- Pivot of a spring-loaded arm that keeps a mower's drive belt tight.
- It turns on a fixed pin, 16 mm in diameter and 40 mm long between its two end faces.
- Two flanged bronze bushes, one from each end: outside 22 mm, length 16 mm including a flange 28 × 3 mm.
- The arm is an 8 mm plate at the lower end, with an eye 44 mm across around the pivot.
- End play on the pin: between 0.5 and 1 mm.
- Load: the spring pulls with 125 N in the arm's plane and the belt pushes back 45 mm higher, so the pivot takes 5.6 N m of tilt.
- Swings 10 degrees each way, in dust and clippings.
- Quantity: 300 a year.

Length follows from the pin: 40 mm, less two 3 mm flanges, less 0.7 mm of play, leaves 33.3 mm. Putting the bushes at the ends sets their middles 23.3 mm apart, so the tilt loads each with about 240 N. On 16 × 16 mm of bronze that is about 1 MPa.

The outside is 30 mm, just more than the 28 mm flange, so the flange bears on a full face. It also leaves 7 mm of plate round the hub in the arm's eye for the weld. With a 22 mm bore the wall is 4 mm.

This is a plain sleeve of S235 tube, sawn to length. Welding the arm to one end pulls the bore out of round, so it is reamed to 22 mm right through afterwards. Both bush seats then lie on one line.

The part in build123d (millimetres):

```python
"""Jockey hub. Sawn from tube, 30 outside and 21 inside, and reamed to 22 for its two bushes."""

from build123d import *

SHAFT_D = 30
SHAFT_BUSH = (16, 22, 16, 28, 3)  # bore, outside, length, flange, flange thickness
JOCKEY_PIN = 40
JOCKEY_PLAY = 0.7


def outline(points, radius=0, plane=Plane.XY):
    """Sketch: a polygon; a corner takes the radius, or its own third number."""
    with BuildSketch(plane) as sketch:
        corners = [p[:2] for p in points]
        turning = sum(a[0] * b[1] - a[1] * b[0] for a, b in zip(corners, corners[1:] + corners[:1]))
        Polygon(*(corners if turning > 0 else corners[::-1]), align=None)
        for p in points:
            if r := (p[2] if len(p) > 2 else radius):
                fillet(sketch.vertices().sort_by_distance((p[0], p[1], 0))[0], r)
    return sketch.sketch


def spun(points, mode=Mode.ADD):
    """Feature: a profile of (radius, z) revolved about z."""
    revolve(outline(points, plane=Plane.XZ), Axis.Z, mode=mode)


JOCKEY_HUB_L = JOCKEY_PIN - 2 * SHAFT_BUSH[4] - JOCKEY_PLAY
profile = [(SHAFT_D / 2, 0), (SHAFT_D / 2, JOCKEY_HUB_L)]
bore = SHAFT_BUSH[1]

with BuildPart() as piece:
    spun([(bore / 2, profile[0][1]), *profile, (bore / 2, profile[-1][1])])

result = piece.part
```
